A powered wheelchair's cast left side frame has open ribs on its outer face. This cover hides them. 3,000 a year; sun, rain and knocks from shoes.

Datum: a point on the frame, with (rearward, up) in mm; "out" is the distance from the chair's mid-plane.
- The frame's beam climbs at about 21 degrees. Lower edge through (50, 23), (106, 51), (262, 112); upper edge through (-4, 43), (30, 64), (255, 144). It lies between 217 and 241 out.
- Screw seats at 241 out: (18, 34), (98, 69), (172, 96) and (23, 10). 3.5 mm tapping screws come from inboard and reach 10 mm past the seat, at the last one 6.5.
- A shock absorber's eye at (-22, -8), 216 out, must stay free.
- A link lug at (126, 40), up to 241 out, and its gusset must stay free.
- A thicker cheek of the frame begins 248 rearward.
- At full suspension travel the front mudguard rises past the outside of the nose. Near (-44, -13) its inner face is then 243 out.
- No screw heads on the outside.

The cover is a visible skin that carries no load, so I mould it in ASA, which stands sun and rain. The wall is 2.4 mm.

It is a half shell, open toward the frame. Its rim lies at 217 mm out, level with the frame's inner face, so the beam's edges disappear too. The crown rises from about 246 mm at the nose to 256 mm along the beam, clear of the ribs at 241.

Four 7 mm bosses come down to the screw seats, with 2.8 mm pilots. Two are 11.5 mm deep; the one at the lower corner is 7.2 mm, for its shorter screw. At (18, 34) the crown is only 252.8 mm out: an 11.5 mm pilot would end at 252.5 and leave 0.3 mm of visible skin. This pilot is 9 mm deep, which leaves 2.8 mm. A screw that reaches 10 mm past the seat is 1 mm too long for it, so I ask the frame's designer to fit the lower corner's short screw, 3.5 x 9.5, at this seat too.

The nose is notched round the shock's eye, and a slanted notch of 64 x 26 mm lets the link lug and its gusset through. The rear end stops 246.5 mm behind the datum, just short of the cheek. A groove 2.5 mm wide and 0.6 mm deep outlines a panel on the outer face.

In front of the shock the nose ends just below the datum. A tongue that came further down would be about 243 mm out near (-44, -13), and at full suspension travel it would have next to no gap to the mudguard. The nose's lower edge rises forward, from 4 mm below the datum behind the shock's eye to almost the datum's height at the tip; the gap is then about 2 mm.

The part in CadQuery (millimetres):

```python
"""Side cover left. X points rearward, Y up and Z out; Z = 0 is the chair's mid-plane.

The places below are drawn in a side view in which the brief's datum is COVER_ORIGIN, (90, 260). The finished part has that datum as its origin.
"""

import math
import cadquery as cq


def polar(centre, radius, angle):
    return (centre[0] + radius * math.cos(math.radians(angle)), centre[1] + radius * math.sin(math.radians(angle)))


def oblong(length, width, radius, centre=(0, 0), angle=0):
    return [(*polar(polar(centre, u * length / 2, angle), v * width / 2, angle + 90), radius) for u, v in ((-1, -1), (1, -1), (1, 1), (-1, 1))]


DRAFT = 1.5
SKIN = 2.4  # wall of the moulded covers
PILOT = 2.8
LINK_FRONT = (216, 300)
FRAME_IN = 217
FRAME_OUT = 241
CHEEK_OUT = 264
SIDE_COVER_SCREWS, COVER_CORNER, COVER_SEAT = [(108, 294), (188, 329), (262, 356)], (113, 270), 241  # short screws hold the cover at the first place and at its lower corner
FRAME_COVER_SCREWS = [*SIDE_COVER_SCREWS, COVER_CORNER]
SIDE_RIM = FRAME_IN
COVER_ORIGIN = (90, 260)
COVER_SLOPE = 30
SIDE_COVER_ROWS = [(-72, -74, -8, 245), (-48, -73, 16, 246), (-24, -70, 35, 247), (0, -65, 47, 249), (20, -37, 52, 251), (42, -18, 53, 254), (70, -12, 49, 256), (100, -13, 43, 256), (180, -23, 28, 256), (300, -41, 10, 256)]  # along, lower edge, upper edge, crown
SIDE_COVER_ENDS = [[(20, 262, 1), (20, 140, 1), (164, 140, 1), (164, 184, 1), (108, 226, 30), (84, 256, 40)], [(336.5, 330, 1), (400, 330, 1), (400, 440, 1), (336.5, 440, 1)]]  # the nose's lower edge rises forward, to pass the mudguard at full travel
SIDE_COVER_PANEL, GROOVE = [(128, 366, 2), (160, 325, 24), (180, 320, 20), (321, 377, 14), (330, 392, 10), (330, 440, 2), (128, 440, 2)], (2.5, 0.6)  # a groove runs round it: width, depth
SHOCK_NOTCH = [(226, 205, 1), (270, 205, 1), (269, 228, 6), (252, 230, 20), (226, 240, 1)]  # (up, out, corner radius)


def outline(workplane, points, inset=0.0, least=0.4):
    """The wire of lines and tangent arcs that runs counter-clockwise through corners, moved inward by inset."""
    count, corners = len(points), [cq.Vector(p[0], p[1], 0) for p in points]
    runs = []
    for i in range(count):
        step = corners[(i + 1) % count] - corners[i]
        way = step.normalized()
        runs.append((way, cq.Vector(way.y, -way.x, 0), step.Length))
    turns = [math.atan2(runs[i - 1][0].cross(runs[i][0]).z, runs[i - 1][0].dot(runs[i][0])) for i in range(count)]
    wanted = [points[i][2] * math.tan(abs(turns[i]) / 2) for i in range(count)]
    room = [0.96 * runs[i][2] / max(wanted[i] + wanted[(i + 1) % count], 1e-9) for i in range(count)]
    arcs = []
    for i in range(count):
        out_before, out_after = runs[i - 1][1], runs[i][1]
        sign = math.copysign(1, turns[i])
        radius = sign * max(points[i][2] * min(1, room[i - 1], room[i]) - sign * inset, least)
        centre = corners[i] - (out_before + out_after) * ((inset + radius) / (1 + out_before.dot(out_after)))
        arcs.append((centre + out_before * radius, centre + out_after * radius))
    drawn = workplane.moveTo(arcs[-1][1].x, arcs[-1][1].y)
    for start, end in arcs:
        drawn = drawn.lineTo(start.x, start.y).tangentArcPoint((end.x, end.y), relative=False)
    return drawn.wire()


def plate(points, low, high, inset=0.0):
    return outline(cq.Workplane("XY", origin=(0, 0, low)), points, inset).extrude(high - low)


def drafted(points, start, end, draft=DRAFT):
    """An outline drawn from its widest level, start, to end."""
    wires = [outline(cq.Workplane("XY", origin=(0, 0, z)), points, abs(z - start) * math.tan(math.radians(draft))).val() for z in (start, end)]
    return cq.Workplane(obj=cq.Solid.makeLoft(wires, True))


def boss(centre, diameter, start, end, draft):
    """A round boss that has this diameter at end and widens toward start, above it."""
    root = diameter / 2 + (start - end) * math.tan(math.radians(draft))
    return cq.Workplane(obj=cq.Solid.makeCone(diameter / 2, root, start - end, cq.Vector(*centre, end), cq.Vector(0, 0, 1)))


def cored(at, d, depth, draft=0.5):
    """A hole that a pin of the mould forms, upward from its mouth."""
    tip = d / 2 - depth * math.tan(math.radians(draft))
    return cq.Workplane(obj=cq.Solid.makeCone(d / 2, tip, depth + 1, cq.Vector(at[0], at[1], at[2] - 1), cq.Vector(0, 0, 1)))


def section(x, y0, y1, z1, n, mid, slope):
    """The outline across X at x: y0 to y1 wide at height mid, up to z1. n: 2 an ellipse, 3 full, 6 nearly square. It leans in from mid by slope, the draft."""
    y, half, high = (y0 + y1) / 2, (y1 - y0) / 2, z1 - mid
    lean = min(slope * high, 0.6 * half)
    turns = [k * math.pi / 400 for k in range(401)]
    rise = [abs(math.sin(t)) ** (2 / n) if 0 < k < 400 else 0 for k, t in enumerate(turns)]
    fine = [cq.Vector(x, y + (half - lean * r) * math.copysign(abs(math.cos(t)) ** (2 / n), math.cos(t)), mid + high * r) for t, r in zip(turns, rise)]
    run = [0]
    for a, b in zip(fine, fine[1:]):
        run.append(run[-1] + (b - a).Length)
    points, i = [fine[0]], 0
    for k in range(1, 12):
        s = run[-1] * k / 12
        while run[i + 1] <= s:
            i += 1
        points.append(fine[i] + (fine[i + 1] - fine[i]) * ((s - run[i]) / (run[i + 1] - run[i])))
    points.append(fine[-1])
    ways = [cq.Vector(0, -lean, way * high).normalized() * (run[-1] / 12) for way in (1, -1)]
    crown = cq.Edge.makeSpline(points, tangents=ways, parameters=list(range(13)), scale=False)
    return cq.Wire.assembleEdges([crown, cq.Edge.makeLine(cq.Vector(x, y0, mid), cq.Vector(x, y1, mid))])


def even(rows):
    """Rows at even steps, on curves that pass through the given ones and never overshoot them: a loft through uneven sections bulges."""
    steps = [math.hypot(b[0] - a[0], max(abs(v - u) for u, v in zip(a[1:], b[1:]))) for a, b in zip(rows, rows[1:])]
    rates = [[(v - u) / h for u, v in zip(a, b)] for a, b, h in zip(rows, rows[1:], steps)]
    slopes = [rates[0], *([2 * p * q / (p + q) if p * q > 0 else 0 for p, q in zip(a, b)] for a, b in zip(rates, rates[1:])), rates[-1]]
    out, count = [], min(max(round(sum(steps) / 15), 20), 40)
    for i in range(count):
        s, k = i * sum(steps) / (count - 1), 0
        while k < len(steps) - 1 and s > steps[k]:
            s, k = s - steps[k], k + 1
        t, h = s / steps[k], steps[k]
        out.append([(1 + 2 * t) * (1 - t) ** 2 * a + t * (1 - t) ** 2 * h * p + t * t * (3 - 2 * t) * b + t * t * (t - 1) * h * q for a, b, p, q in zip(rows[k], rows[k + 1], slopes[k], slopes[k + 1])])
    return out


def side_cover_body(wall=0.0, past=4, draft=1.5):
    """A smooth solid through SIDE_COVER_ROWS, above the rim.
    With wall: the room inside, which runs past the open ends and reaches 1 below the rim."""
    rows, mid = SIDE_COVER_ROWS, SIDE_RIM
    if wall:
        inner = []
        for k, (x, low, high, crown) in enumerate(rows):
            a, b = rows[max(k - 1, 0)], rows[min(k + 1, len(rows) - 1)]
            skin = [wall * math.hypot(1, (b[i] - a[i]) / (b[0] - a[0])) for i in (1, 2, 3)]
            inner.append((x, low + skin[0], high - skin[1], crown - skin[2]))
        first, last = inner[0], inner[-1]
        rows = [(first[0] - past, *first[1:]), *inner[1:-1], (last[0] + past, *last[1:])]
        mid = SIDE_RIM - 1
    rows = even(rows)
    wires = []
    for k, (x, low, high, crown) in enumerate(rows):
        a, b = rows[max(k - 1, 0)], rows[min(k + 1, len(rows) - 1)]
        steep = min(math.hypot(1, max(abs(b[1] - a[1]), abs(b[2] - a[2])) / (b[0] - a[0])), 4)
        wires.append(section(x, low, high, crown, 5, mid, math.tan(math.radians(draft)) * steep))
    return cq.Workplane(obj=cq.Solid.makeLoft(wires)).rotate((0, 0, 0), (0, 0, 1), COVER_SLOPE).translate((*COVER_ORIGIN, 0))


def groove(panel, face):
    """What a groove round this panel takes from a solid's outer face."""
    ring = plate(panel, COVER_SEAT, CHEEK_OUT).cut(plate(panel, COVER_SEAT, CHEEK_OUT, GROOVE[0]))
    return ring.cut(face.translate((0, 0, -GROOVE[1])))


def link_notch():
    return drafted(oblong(64, 26, 2, (LINK_FRONT[0] - 8, LINK_FRONT[1] + 6.5), 20), SIDE_RIM - 5, FRAME_OUT + 1)


def shock_notch():
    """The nose comes down round the shock's eye."""
    return outline(cq.Workplane("YZ", origin=(20, 0, 0)), SHOCK_NOTCH).extrude(80)


SHORT_PILOTS = {COVER_CORNER: 7.2, SIDE_COVER_SCREWS[0]: 9}  # for the short screws, where the crown is low


def make_side_cover_left():
    face = side_cover_body()
    cover = face.cut(groove(SIDE_COVER_PANEL, face))
    for end in SIDE_COVER_ENDS:
        cover = cover.cut(drafted(end, CHEEK_OUT, SIDE_RIM - 5, 1))
    room = side_cover_body(SKIN)
    for p in FRAME_COVER_SCREWS:
        room = room.cut(boss(p, 7, CHEEK_OUT, COVER_SEAT, 1))
    cover = cover.cut(room).cut(link_notch()).cut(shock_notch())
    for p in FRAME_COVER_SCREWS:
        cover = cover.cut(cored((*p, COVER_SEAT), PILOT, SHORT_PILOTS.get(p, 11.5)))
    return cover.translate((-COVER_ORIGIN[0], -COVER_ORIGIN[1], 0))


result = make_side_cover_left()
```
